To tell a machine where an air actuator has stopped, a 3 × 5 mm magnet has to turn with the shaft past reed switches mounted outside a plastic drum. This part holds the magnet parallel to the shaft, 4.4 mm from its axis and flush with its end; the shaft is 4 mm thick over its last 7 mm, behind a 6 mm shoulder, and has a flat 1.5 mm from the axis over the last 6 mm, which faces directly away from the magnet. Everything must turn inside a radius of 7.5 mm at 5 to 60 °C and up to 3,000 degrees a second, and 20,000 are needed a year.

The holder must not disturb the magnet's field, so it is moulded in PBT-GF30, which also stays stiff at 60 °C.

It is two overlapping bosses, 7 mm long: a 7 mm hub on the shaft and a 5.2 mm boss round the magnet. The boss reaches 7.0 mm from the axis and leaves 0.5 mm to the drum. A wall of 0.8 mm remains between the 4.1 mm bore and the magnet's pocket. The pocket is 3.1 mm wide for a film of glue and 5 mm deep, so its floor sets the magnet flush.

Opposite the magnet a block extends to 6.5 mm. It gives an M2 set screw 4.4 mm of thread, which plastic needs, and the screw presses on the flat and fixes the magnet's angle. The outside has 1 degree of draft. Only the thread is cut after moulding.

The part in CadQuery (millimetres):

```python
"""Magnet lever. Origin on its rear face, where the magnet is flush; the magnet lies on X, the set screw opposite."""

from math import radians, tan
import cadquery as cq

LEAD_IN = 0.3
M2 = 2
MAGNET_L = 5
MAGNET_R = 4.4
MAGNET_POCKET = 3.1
MAGNET_LEVER_L, MAGNET_HUB_D, MAGNET_BOSS_D, MAGNET_BACK, MAGNET_BORE = 7, 7, 5.2, 6.5, 4.1


def slope(angle):
    return tan(radians(angle))


tapped = True

part = (
    cq.Workplane("XY")
    .center(-MAGNET_BACK / 2, 0)
    .rect(MAGNET_BACK, 2.2 * M2)
    .extrude(-MAGNET_LEVER_L, taper=1)
)
for x, d in ((0, MAGNET_HUB_D), (MAGNET_R, MAGNET_BOSS_D)):
    part = part.union(
        cq.Workplane(
            obj=cq.Solid.makeCone(
                d / 2 - MAGNET_LEVER_L * slope(1), d / 2, MAGNET_LEVER_L, pnt=cq.Vector(x, 0, -MAGNET_LEVER_L)
            )
        )
    )

part = (
    part.faces(">Z")
    .workplane(origin=(0, 0, 0))
    .hole(MAGNET_BORE)
    .center(MAGNET_R, 0)
    .hole(MAGNET_POCKET, MAGNET_L)
)
part = part.faces("<Z").edges(cq.selectors.RadiusNthSelector(0)).chamfer(LEAD_IN)
part = part.faces(">Z").edges(cq.selectors.RadiusNthSelector(0)).chamfer(LEAD_IN)

if tapped:
    part = part.cut(
        cq.Workplane("YZ", origin=(0, 0, -MAGNET_LEVER_L / 2)).circle(M2 / 2).extrude(-2 * MAGNET_BACK)
    )

result = part
```
